A sheet-steel cover sits on the mast head of a field robot. It carries an antenna, two lamps and an oil filter, about 7 kg in all. One tab at each side holds it.

Datum: the top of the mast's head plate and the inner face of the cover's side wall.

- The tab stands on the head plate, against the wall's inner face. The wall reaches down to 1 mm above the plate.
- Two M6 x 12 button screws come through the 3 mm wall, one above the other, 21 and 54 mm up.
- A lamp's nut sits on the wall just ahead of the screws' line; the tab must stay below 80 mm.
- Rough ground shakes the cover with 350 N in any level direction, acting 165 mm up and shared by both tabs.
- The cover comes off for service, by one person working from outside, with no loose nuts.
- 40 tabs a year, exposed to rain.

With no loose nuts allowed, the tab itself has to hold the thread. A 6 mm plate gives M6 a full diameter of engagement, and the 9 mm of screw beyond the wall passes right through it.

Sideways shaking bends the plate in its weak direction. Half of 350 N, 165 mm up, makes at most 29 N m; at the foot 44 x 6² / 6 = 264 mm³ carries it at 109 MPa. The lower hole leaves 34.3 mm of width, or 206 mm³, and the 25 N m there make 122 MPa, the most in the plate and about half the yield strength of S235. Fore and aft the plate stands on edge, and 29 N m gives only 15 MPa.

The tab is therefore widest where it is welded, 44 mm, and tapers to 32 mm at the top. It ends 68 mm up, which leaves 11 mm above the upper hole and keeps it clear of the lamp's nut.

It is laser-cut from S235, with its top corners rounded by 6 mm, then bevelled at the foot, and tapped before coating.

A square foot would not do: a fillet on its outer side would keep the wall off the tab, and one on the inner side alone, with a 4 mm throat, has only 44 x 4² / 6 = 117 mm³ and would see about 250 MPa. The foot's outer edge therefore has a 5 mm bevel at 45°, which is filled and ground flush with the tab's face; with a fillet on the inner side, the weld then carries the full 6 mm. One tab serves both sides: the right one is turned half round, so that its bevel also faces the wall.

CAD program (FreeCAD, mm):

```python
"""Cover tab, drawn lying flat: y is the height, with the top of the head plate at y = 1105, and z runs
through the thickness from its middle. The wall lies on the face at z = 3,
where the foot is bevelled; the right tab is the same piece, turned half round about its height."""

import FreeCAD as App
import Part
from FreeCAD import Vector

DECK_Z = 1105
COVER_SCREW_ZS = (1126, 1159)
TAB_T = 6
FOOT_BEVEL = 5  # filled by the weld, which is ground flush


def make_cover_tab():
    top = COVER_SCREW_ZS[1] + 14
    corners = [(22, DECK_Z), (16, top), (-16, top), (-22, DECK_Z)]
    points = [Vector(x, y, -TAB_T / 2) for x, y in corners]
    outline = Part.makePolygon(points + points[:1])
    tab = Part.Face(outline).extrude(Vector(0, 0, TAB_T))

    top_corners = [
        e for e in tab.Edges
        if abs(e.CenterOfMass.z) < 0.001 and abs(e.CenterOfMass.y - top) < 0.001
    ]
    tab = tab.makeFillet(6, top_corners)

    foot = Vector(0, DECK_Z, TAB_T / 2)
    foot_edges = [e for e in tab.Edges if e.CenterOfMass.distanceToPoint(foot) < 0.001]
    tab = tab.makeChamfer(FOOT_BEVEL, foot_edges)

    for z in COVER_SCREW_ZS:
        tab = tab.cut(Part.makeCylinder(6 / 2, TAB_T + 2, Vector(0, z, -TAB_T / 2 - 1)))
    return tab


result = make_cover_tab()
Part.show(result)
```
